Shell of a robot's wrist joint: it aligns gear and motor, and joins the neighbouring link on its side. Heights z start at the output face; X points out of the side port.
- Gear: 80 mm, seated at z 36.5, twelve M3 on 74 mm. Lip seal: 82 × 4 mm, from z 5.8.
- Bearing: 26 × 5 mm, from z 37.05; its cover has three M3 on 35 mm.
- Stator: 55 mm, iron z 46 to 59, windings z 42.5 to 62.5, leads toward X.
- Heat plate: at z 65, four M3 at radius 34 mm, ±45° and ±156°.
- Neighbour: face x 54, axis z 61.7, pilot 68 × 6 mm, eight M3 on 78 mm, radial M3 4 mm behind the face.
- Cap: 90 mm, on a plane through z 96 rising 17° toward X.
- O-ring on the gear's brim: 66 × 1 mm, in a recess 68 mm wide, up to z 37.25.
- Rubber band over the gap at the output: seat 88 mm, z 5.5 to 7.5.
- Wires: in through the port, tied to a wall across it that ends at z 63, 10° from X.
- Load: 56 N m, 74 in a brake stop; IP54.
- 6,000 a year.

The shape is a T with a closed-in room behind the port's threads, so I cast it in A356 in a gravity die round sand cores; 6,000 a year carry the die.

Gear and front bearing must share one axis. Their seats and the seal's therefore step down from the output end, 82, 80 and 26 mm, and are bored in one chucking. A 1.45 mm shoulder stops the bearing.

The stator sits in its own pot with a 3.5 mm wall. Ribs tie the pot to the barrel, four of them at the screw bosses, and a notch toward the port lets the leads out.

The port has a ring 10 mm deep for the threads. Behind it the room widens to 79 mm inside an 88 mm skin. There 74 N m gives only 74,000 / 23,450 = 3 MPa, so casting and stiffness set the walls, not strength. A 6 mm blend joins port and barrel.

CAD program (CadQuery, mm):

```python
"""Small housing."""

import math
import cadquery as cq

PITCH = 0.5  # M3
WASHER = 0.5  # ISO 10673 N, captive: thickness
DRILL_POINT = 140
LEAD = 0.4  # lead-in chamfer of every seat
MOUTH = 0.6  # lead-in of the castings' bores
CORE_DRAFT = 1
THIN_CORD = 1
SQUEEZE = 0.25

bearing_od = 26
bearing_width = 5

FLOOR = 5  # from the gear's shoulder to the floor of the motor's room; the O-ring's recess leaves a wall of 4.25
BAYONET_PILOT = 6  # long enough for the lock screw's notch
COVER_GAP = 0.2
PLATE_PILOT = 1.5
TIE_HOLE, TIE_BRIDGE, TIE_ANGLE = 4, 3, 10  # in the wall across each port
RIB = 3
BAND_SEAT = 2
SERVICE_SCREW = 4  # back from the port's face; at a bayonet a longer screw in its place locks the twist
GEAR_SCREWS = 12

# Z runs from the output face to the cap, X out of the side port.
radius = 45
wall = 3.5
port_radius = 44
centre = 61.7  # height of the port's axis
port = 54  # from the axis to the port's face
port_bore = 68
port_ring = 10  # length of the thick ring that takes the threads
blend = 6
rim = 96  # height of the sloping rim on the axis
slope = 17
length = 123
screw = 3  # coupling screws
screws = 8
circle = 78
screw_length = 8
lip = 2.5  # bright rim of the output flange
gap = 3  # room for the coupling's heads and washers, under the band
seal_outside, seal_width = 82, 4
brim_ring = 66  # bore of the O-ring on the flexspline's brim
gear = 80
gear_circle = 74
gear_screw = 3
shoulder = 36.5
shelf = 7  # thickness of that shoulder
stator = 55
end_turns = 3.5
pot = 65  # top of the motor's seat
bosses = (45, 156)  # angles of the heat plate's screws, to both sides
ribs = (105,)
wire_way = 30

end = lip + gap
inside = radius - wall
pot_radius = stator / 2 + wall
boss_radius = stator / 2 + 6.5
relief = shoulder + THIN_CORD * (1 - SQUEEZE)  # underside of the floor
front_bearing = relief - COVER_GAP
boss_top = shoulder + 2 + bearing_width
rib_top = pot - 2
iron = (shoulder + FLOOR + 1 + end_turns, pot - PLATE_PILOT - 1 - end_turns)
band_seat = radius - 1
seal_level = end + 0.3
shank = screw_length - WASHER  # under the washer
shelf_top = shoulder + shelf


def polar(radius, angle):
    return radius * math.cos(math.radians(angle)), radius * math.sin(math.radians(angle))


def bolt_circle(diameter, count, start=0.5):
    """Evenly spaced points; start is the first one's angle in pitches."""
    return [polar(diameter / 2, (k + start) * 360 / count) for k in range(count)]


def both_sides(angles):
    return [side * angle for angle in angles for side in (1, -1)]


def top_at(z):
    return cq.Plane((0, 0, z), (1, 0, 0), (0, 0, 1))


def underside_at(z):
    return cq.Plane((0, 0, z), (1, 0, 0), (0, 0, -1))


def chamfered(outline):
    """Corners given as (r, z, c) are broken by c."""
    points = []
    for before, corner, after in zip(outline[-1:] + outline[:-1], outline, outline[1:] + outline[:1]):
        if len(corner) == 2:
            points.append(corner)
            continue
        for other in (before, after):
            share = corner[2] / math.dist(corner[:2], other[:2])
            points.append(tuple(a + (b - a) * share for a, b in zip(corner[:2], other[:2])))
    return points


def round_piece(outline, face=top_at(0)):
    """Revolves an (r, z) outline about the normal of the face."""
    piece = cq.Workplane("XZ").polyline(chamfered(outline)).close().revolve(360, (0, 0, 0), (0, 1, 0))
    return cq.Workplane(obj=piece.val().moved(cq.Location(face)))


def barrel(radius, low, high):
    """A cylinder about Z with its seam away from the port."""
    return cq.Workplane(cq.Plane((0, 0, low), (-1, 0, 0), (0, 0, 1))).circle(radius).extrude(high - low)


def holes(face, points, d, depth, blind_thread=False):
    """Like holes in one face. A blind thread is drilled deeper than its depth."""
    outline = [(0, 0), (d / 2, 0), (d / 2, -depth)]
    if blind_thread:
        core, core_depth = (d - PITCH) / 2, depth + 2 * PITCH
        point = core / math.tan(math.radians(DRILL_POINT / 2))
        outline += [(core, -depth), (core, -core_depth), (0, -core_depth - point)]
    else:
        outline.append((0, -depth))
    shape = round_piece(outline).val()
    return cq.Workplane(face).pushPoints(points).eachpoint(lambda at: shape.moved(at), True)


port_face = cq.Plane((port, 0, centre), (0, 0, 1), (1, 0, 0))


def housing_skin():
    """Barrel and port with the blend between them, cut to the housing's length and sloping rim."""
    branch = cq.Workplane(cq.Plane((0, 0, centre), (0, 0, 1), (1, 0, 0))).circle(port_radius).extrude(2 * radius)
    tee = (
        barrel(radius, centre - 2 * radius, centre + 2 * radius)
        .union(branch)
        .edges()
        .filter(lambda e: e.geomType() not in ("CIRCLE", "LINE"))
        .fillet(blend)
    )
    back, rise = -2 * radius, math.tan(math.radians(slope))
    side_view = (
        cq.Workplane("XZ", origin=(0, 2 * radius, 0))
        .polyline([(back, end), (port, end), (port, rim + port * rise), (back, rim + back * rise)])
        .close()
        .extrude(4 * radius)
    )
    return tee.intersect(side_view)


def gear_room():
    """The steps that are bored in one chucking from the output end: seal, gear, relief, front bearing and its shoulder.
    The relief's wall holds the brim's O-ring."""
    seal, brim, bearing = seal_outside / 2, brim_ring / 2 + THIN_CORD, bearing_od / 2
    seal_floor, top = seal_level + seal_width, front_bearing + bearing_width
    return round_piece([
        (0, -10), (seal + 0.3, -10), (seal + 0.3, end), (seal, end + 0.8), (seal, seal_floor),
        (gear / 2, seal_floor, LEAD), (gear / 2, shoulder), (brim, shoulder), (brim, relief),
        (bearing, relief, MOUTH), (bearing, top), (bearing - 1.5, top), (bearing - 1.5, boss_top), (0, boss_top),
    ])


def motor_room():
    """The motor's seat, with the groove that is milled for the end turns."""
    boss, coil, floor, seat = bearing_od / 2 + 1.9, stator / 2 - 1.2, shoulder + FLOOR, stator / 2
    return round_piece([
        (0, boss_top), (boss, boss_top), (boss, floor), (coil, floor), (coil, iron[0]),
        (seat, iron[0]), (seat, pot - LEAD), (seat + LEAD, pot), (0, pot),
    ])


def motor_seat():
    """The pot that holds the stator, with its ribs and bosses. The barrel's wall runs on across the port up to their height."""
    rib_places = [
        cq.Location((*polar((pot_radius + inside) / 2, angle), 0), (0, 0, 1), angle)
        for angle in both_sides(bosses + ribs)
    ]
    pockets = (
        cq.Sketch()
        .push([cq.Location((0, 0, 0), (0, 0, 1), bosses[0])])  # the circles start inside a rib
        .circle(inside - 0.2)
        .circle(pot_radius + 0.3, mode="s")
        .reset()
        .push(rib_places)
        .rect(inside - pot_radius + 3, RIB, mode="s")
        .reset()
        .vertices()
        .fillet(2.5)
    )
    seat = barrel(radius, shoulder, rib_top).cut(
        cq.Workplane(top_at(rib_top)).placeSketch(pockets).extrude(shelf_top - rib_top, taper=CORE_DRAFT)
    )
    seat = seat.union(cq.Workplane(top_at(pot)).circle(pot_radius).extrude(rib_top - 1 - pot, taper=-CORE_DRAFT))

    width = 8 + 2 * (pot - shelf_top) * math.tan(math.radians(CORE_DRAFT))
    for angle in both_sides(bosses):
        seat = seat.union(
            cq.Workplane(top_at(shelf_top - 1))
            .pushPoints([polar(boss_radius - 3, angle)])
            .slot2D(6 + width, width, angle)
            .extrude(pot - shelf_top + 1, taper=CORE_DRAFT)
        )

    # the notch that lets the motor's leads out of its seat
    notch = cq.Workplane("XY").box(12, 10, 20, centered=(True, True, False))
    return seat.cut(notch.translate((pot_radius - 3, -wire_way / 4, iron[1] - 1)))


def port_room():
    """The bore of the port, and the wider room behind its ring."""
    bore, wide, back = port_bore / 2 - 1.5, port_radius - wall - 1, -port_ring
    return round_piece([(0, -port), (wide, -port), (wide, back, 2), (bore, back), (bore, 10), (0, 10)], port_face)


def housing_room():
    upper = round_piece([(0, shelf_top), (inside - 0.1, shelf_top), (inside + 0.5, length), (0, length)])
    return (
        port_room()
        .cut(barrel(radius - 0.5, -20, shelf_top))
        .union(upper.rotate((0, 0, 0), (0, 0, 1), 180))
        .cut(motor_seat())
    )


def pilot_bore():
    """The seat of the next module's pilot, with its lead-in."""
    bore, floor = port_bore / 2, -BAYONET_PILOT - 1
    return round_piece([(0, 0), (bore + MOUTH, 0), (bore, -MOUTH), (bore, floor), (0, floor)], port_face)


def housing_holes():
    # where the head of the radial screw behind the coupling's face bears
    x, z = port - SERVICE_SCREW, centre + port_radius - 0.5
    side = cq.Plane((radius, 0, 0), (0, 1, 0), (1, 0, 0))
    tie_point = (polar(radius, TIE_ANGLE)[1], rib_top - TIE_BRIDGE - TIE_HOLE / 2)
    plate_screw_points = [polar(boss_radius, angle) for angle in both_sides(bosses)]
    return [
        # coupling threads
        holes(port_face, bolt_circle(circle, screws), screw, shank - lip + 1.5, blind_thread=True),
        # radial spot face
        holes(top_at(z + 4), [(x, 0)], 6, 4),
        # radial thread
        holes(top_at(z), [(x, 0)], 3, port_radius - port_bore / 2),
        # tie hole
        holes(side, [tie_point], TIE_HOLE, wall + 2.5),
        # cover threads
        holes(underside_at(relief), bolt_circle(bearing_od + 9, 3), 3, FLOOR),
        # gear threads
        holes(underside_at(shoulder), bolt_circle(gear_circle, GEAR_SCREWS, 0), gear_screw, shelf + 2 * PITCH, blind_thread=True),
        # heat plate threads
        holes(top_at(pot), plate_screw_points, 3, 6, blind_thread=True),
    ]


band = round_piece([(band_seat, 0), (port + 2, 0), (port + 2, end + BAND_SEAT), (band_seat, end + BAND_SEAT)])

piece = (
    housing_skin()
    .cut(housing_room())
    .cut(gear_room())
    .cut(motor_room())
    .cut(pilot_bore())
    .cut(band)
)
for pattern in housing_holes():
    piece = piece.cut(pattern)

result = piece
```
